- Fixes a mortar nozzle's bracket to a robot's tool flange, and comes off when another tool is needed.
- Datum: the flange's face and axis.
- Flange: 200 mm across, with a centring recess of 100 H7, 8 deep. On a 160 circle are twelve places, 30° apart: a 12 mm dowel at the top, and M12 threads, 22 mm deep, in the rest.
- Front neighbours: a mild steel stem, 30 mm across, on the axis, and a 10 mm stay 50 mm above it. Both are joined for good.
- Load: the nozzle's tip, 300 mm below the axis, may be knocked with 200 N, which makes 60 N m.
- The nozzle must return to the same place after each change.
- Wet mortar and daily rinsing; 300 a year.

Returning to the same place matters most, so the plate and its centring spigot are turned from one piece. The spigot is 99.95 mm for the 100 mm recess and 5 long, which leaves 3 mm free at the bottom for dirt. A reamed hole at the top takes the dowel and fixes the angle. The dowel is pressed into the flange and measures up to 12.018 mm (m6), so a hole of 12.00 mm would be up to 0.018 mm too tight for a plate that comes off. I therefore draw the hole at 12.05 mm and ream it to 12 E8, which is 12.032 to 12.059 mm. That leaves 0.014 to 0.052 mm of play. The spigot has up to 0.085 mm in its recess, which may measure 100.035 mm. With the dowel 80 mm above the axis and the nozzle's tip 300 mm below it, the two let the tip move sideways by up to 0.085 x 380/80 + 0.052 x 300/80 = 0.6 mm. So at each change the tip must be pushed to the same side while the screws are tightened.

The stem and stay are welded on, so the plate is mild steel S235. It is 10 mm thick: an M12 x 30 screw then reaches 20 mm into the flange's thread.

The load is only 60 N m, so I use six of the eleven threads, every second place on the circle, with 13.5 mm holes. That nearly halves the work at each tool change and still spreads the screws evenly.

The disc is 210 mm across, with 1 mm chamfers. The holes are drilled in a jig, and paint follows after welding, with the fitting faces masked. These stay bare, and daily rinsing can rust the spigot fast in its recess, so I have them coated with water-resistant grease at each tool change. The old grease is wiped off first, as grit sticks to it and would tilt the plate.

The part in CadQuery (millimetres):

```python
"""Tool plate. x runs along the flange's axis, away from the robot, and z points up to the dowel; the flange's face lies at x = 200."""

import cadquery as cq

FLANGE_X = 200
PLAY = 0.05
CLEAR = {12: 13.5}

REGISTER = 5
FLANGE_CIRCLE = 160
FLANGE_PILOT = 100
DOWEL = 12
TOOL_PLATE_D = 210
TOOL_PLATE = 10
EDGE = 1

register = (
    cq.Workplane("YZ", origin=(FLANGE_X - REGISTER, 0, 0))
    .circle((FLANGE_PILOT - PLAY) / 2)
    .extrude(REGISTER)
    .faces("<X")
    .edges()
    .chamfer(EDGE)
)

plate = (
    cq.Workplane("YZ", origin=(FLANGE_X, 0, 0))
    .circle(TOOL_PLATE_D / 2)
    .extrude(TOOL_PLATE)
    .edges("%CIRCLE")
    .chamfer(EDGE)
    .faces(">X")
    .workplane()
    .polarArray(FLANGE_CIRCLE / 2, 120, 360, 6)
    .hole(CLEAR[12])
    .faces(">X")
    .workplane(origin=(0, 0, 0))
    .moveTo(0, FLANGE_CIRCLE / 2)
    .hole(DOWEL + PLAY)  # the dowel's hole is a slip fit (E8)
    .union(register)
)

result = plate
```
